In the welded jib of a hand-guided lifting arm, this bar is the lower strut between the elbow and the outer post. Measured from the elbow's axis, it runs from the end of a solid eye block, 45 mm square, at 45 mm to the flat face of a 50 mm square post with 7 mm corner radii at 355 mm, and it is pressed lengthwise with 10 kN at rated load. A hose clip with an M3 screw sits on its side at 230 mm; the jib works in a dusty store, and 300 bars are needed a year.

A strut between two flat faces can be plain tube sawn square: 355 - 45 = 310 mm long.

I give it the eye block's outline, 45 x 45 mm, so that the two meet flush and the weld runs round all four sides. It also stays within the post's 50 mm width. The post's flat is only 50 - 2 x 7 = 36 mm wide, though, so the bar's two sides stand over the rounded corners with a gap of up to 1.6 mm, which the weld there must fill.

A 3 mm wall leaves about 486 mm² of steel. The 10 kN then make 21 MPa, so S235 is ample, and at this length the bar is far too stout to buckle. A thinner wall would carry the load too, but 3 mm welds easily and gives the clip's M3 screw six turns of thread.

The clip hole lies 185 mm from the bar's inner end. A 4 mm hole underneath lets air out of the tube while it is welded shut.

CAD program (FreeCAD, mm):

```python
"""Lower bar. X runs outward from its inner end, which lies 45 mm from the elbow's axis; Z is up."""

import FreeCAD as App
import Part
from FreeCAD import Vector

post_tube = (50, 50, 5, 7)
bar_tube = (45, 45, 3, 5)
vent_d = 4  # in closed tubes
bar_half = bar_tube[1] / 2
eye_reach = 45
post_at = 380
post_face = post_at - post_tube[0] / 2
bar_clip = 230
clip_screw_d = 3


def rounded_bar(w, h, r, length):
    """A solid bar along X, its long edges rounded."""
    bar = Part.makeBox(length, w, h, Vector(0, -w / 2, -h / 2))
    long_edges = [e for e in bar.Edges if e.BoundBox.XLength > length / 2]
    return bar.makeFillet(r, long_edges)


def plain_tube(size, length):
    """A square-cut tube along X, vented underneath."""
    w, h, wall, r = size
    outer = rounded_bar(w, h, r, length)
    inner = rounded_bar(w - 2 * wall, h - 2 * wall, r - wall, length)
    vent = Part.makeCylinder(vent_d / 2, wall + 1, Vector(length / 2, 0, -h / 2), Vector(0, 0, 1))
    return outer.cut(inner).cut(vent)


tube = plain_tube(bar_tube, post_face - eye_reach)
clip_hole = Part.makeCylinder(
    clip_screw_d / 2, bar_tube[2] + 1, Vector(bar_clip - eye_reach, -bar_half, 0), Vector(0, 1, 0)
)

result = tube.cut(clip_hole)
Part.show(result)
```
